Please close the ends of the horizontal portal beams that carry our gantry runways.

- The beams are square tube of mild steel, 200 x 200 with a 4 mm wall and outside corners of radius 8.
- Finished beams must measure 3,120 mm (front) and 2,100 mm (rear) over their closed ends. The tube will be sawn to suit your thickness.
- Nothing is mounted on the ends. They carry no load, but must keep wood dust and damp out of the tube for the life of the line.
- The beams are painted after assembly, and people walk past the ends, so nothing may stand proud of the tube.
- The beam's inside is vented elsewhere.

We need 160 a year.

The piece only has to seal a steel tube and lie flush with it, so it is a flat plate of the same steel, welded on all round.

It is laser-cut to 200 x 200 mm with corners of radius 8, the tube's own outline. The weld bead stands proud at first, so it is ground flush with the tube before painting, and the plate's sharp outer rim is broken by about 1 mm. Then no edge is left to catch a sleeve or hold water under the paint.

The plate is 5 mm thick. That is close to the tube's 4 mm wall, so both sides of the seam heat alike and the edge does not burn away. A thin sheet would seal as well but would warp more under the weld. Two caps take 10 mm of the finished length, so the tubes are sawn to 3,110 and 2,090 mm.

It needs no holes, because the tube is vented elsewhere. Both beam lengths use the same cap.

CAD program (build123d, mm):

```python
"""Beam cap."""

from build123d import *

POST = (200, 200, 4)
CAP_T = 5


def pm(half, about=0):
    return about - half, about + half


def block(xs, ys, zs, mode=Mode.ADD, r=0, along=Axis.Z):
    """A box between two x, y and z; r rounds its edges along one axis."""
    with BuildPart(mode=Mode.PRIVATE) as box:
        with Locations((sum(xs) / 2, sum(ys) / 2, sum(zs) / 2)):
            Box(*(abs(b - a) for a, b in (xs, ys, zs)))
        if r:
            fillet(box.edges().filter_by(along), r)
    add(box.part, mode=mode)


with BuildPart() as cap:
    block(pm(POST[0] / 2), pm(POST[1] / 2), (0, CAP_T), r=2 * POST[2])

result = cap.part
```
